The head of a companion robot is closed by a front and a rear plastic shell. Along their seam, hidden catches in the rear shell must pull the two together, and let go when a dealer pulls firmly.

Datum: the seam's middle, on the shell's inner face.
- The rear shell is 4 mm ABS. Its edge is 0.8 behind the datum; its inside is curved along the catch, to a radius of 170 or more.
- A strip fixed in the front shell lies behind the seam. It reaches 7.5 to each side of the datum and 14 inward, and is notched 22 wide, 3.4 deep, at each catch.
- The rear shell comes on straight from behind.
- The seam must stay shut without rattling, although shells vary by some tenths.
- Nothing may show outside.
- Yearly need: 900.

At 900 a year, and with a spring in it, this is a small moulding. ABS bonds well to the ABS shell. It is moulded lying on its side, so the whole profile comes out of a simple two-part tool.

- The foot runs along the shell to 30 mm behind the seam's middle, crowned to a radius of 170 mm. A nib 2 mm high rests against the shell's edge and sets the position.
- The arm is 1.6 mm thick and 14 wide, and passes under the strip. Its barb hooks 3 mm over the strip's far corner.
- Snapping on bends it by 3 mm over 22.9 mm: a strain of 1.5 × 1.6 × 3 / 22.9² = 1.4%. ABS takes about 1.8% once and 1.1% in frequent use, so this suits a seam that only a dealer opens, now and then.
- The holding face is a 45 degree ramp, and the arm stays bent by 0.6 mm. So it pulls wherever the corner meets it, takes up the shells' variation, and slides off under a firm pull.

The model, in CadQuery:

```python
"""Head clip. x points back from the seam's middle, y outward, and z along the seam from one side of the clip.
y = 0 lies 0.1 inward of the shell's inner face, which leaves room for the glue."""

import math

import cadquery as cq
from cadquery import Vector

BOND = 0.05
SEAM = 1.6  # between the shells
STRIP_X = (-7.5, 7.5)
STRIP_W = 14
HEAD_CLIP_R = 170
SEAM_CLIP, CLIP_ROOT, NIB = (30, 14), 13, (1.4, 2)  # the foot's end and width; where the arm is rooted
SNAP_T, SNAP_PLAY, SNAP_BARB, SNAP_PRELOAD, SNAP_NOSE, SNAP_DRAFT = 1.6, 1.5, 3, 0.6, 9, 0.5
crown = HEAD_CLIP_R

edge, end, corner = SEAM / 2 - 2 * BOND, SEAM_CLIP[0], Vector(STRIP_X[0], 2 * BOND - STRIP_W)
top = corner.y - SNAP_PLAY
low = top - SNAP_T
toe, root, heel = [Vector(x, -x ** 2 / (2 * crown)) for x in (edge, CLIP_ROOT, end)]
ramp = (
    corner + Vector(SNAP_PLAY + SNAP_PRELOAD, -SNAP_PLAY),
    corner + Vector(SNAP_PRELOAD - SNAP_BARB, SNAP_BARB),
)
tip, under = Vector(ramp[1].x - SNAP_NOSE, top), Vector(0, -SNAP_T)
fillet = 0.5
draft = SEAM_CLIP[1] * math.tan(math.radians(SNAP_DRAFT))


def profile(points):
    """A closed wire: the crown's arc from root to heel, then straight lines through the points."""
    line = cq.Workplane("XY").moveTo(root.x, root.y).radiusArc((heel.x, heel.y), crown)
    for p in points:
        line = line.lineTo(p.x, p.y)
    return line.close().val()


def drafted(near, far):
    """The solid between two outlines, one on each side of the clip."""
    far = far.moved(cq.Location(Vector(0, 0, SEAM_CLIP[1])))
    return cq.Workplane(obj=cq.Solid.makeLoft([near, far]))


# the brace
foot = [heel + under, Vector(CLIP_ROOT + 2 * SNAP_T, low)]
brace = profile(foot + [Vector(CLIP_ROOT, low)])

# its window: the corners of the core are the centres of the window's fillets
core = brace.offset2D(-SNAP_T - fillet, "intersection")[0]
window = drafted(core.offset2D(fillet, "arc")[0], core.offset2D(fillet + draft, "arc")[0])

# the brace with the snap arm and the nib
outline = profile(
    foot
    + [
        ramp[0] + Vector(-SNAP_T / 3, -SNAP_T),
        ramp[1] + under * 1.25,
        tip + under,
        tip,
        ramp[1],
        ramp[0],
        Vector(CLIP_ROOT, top),
        root + under,
        toe + Vector(-NIB[0], -SNAP_T),
        toe + Vector(-NIB[0], NIB[1]),
        toe + Vector(0, NIB[1]),
        toe,
    ]
)
outline = outline.fillet2D(
    fillet,
    [v for v in outline.Vertices() if CLIP_ROOT - 0.01 < v.X < end - 1 and low + 1 < v.Y < -1],
)

clip = drafted(outline, outline.offset2D(-draft, "intersection")[0]).cut(window)

result = clip
```
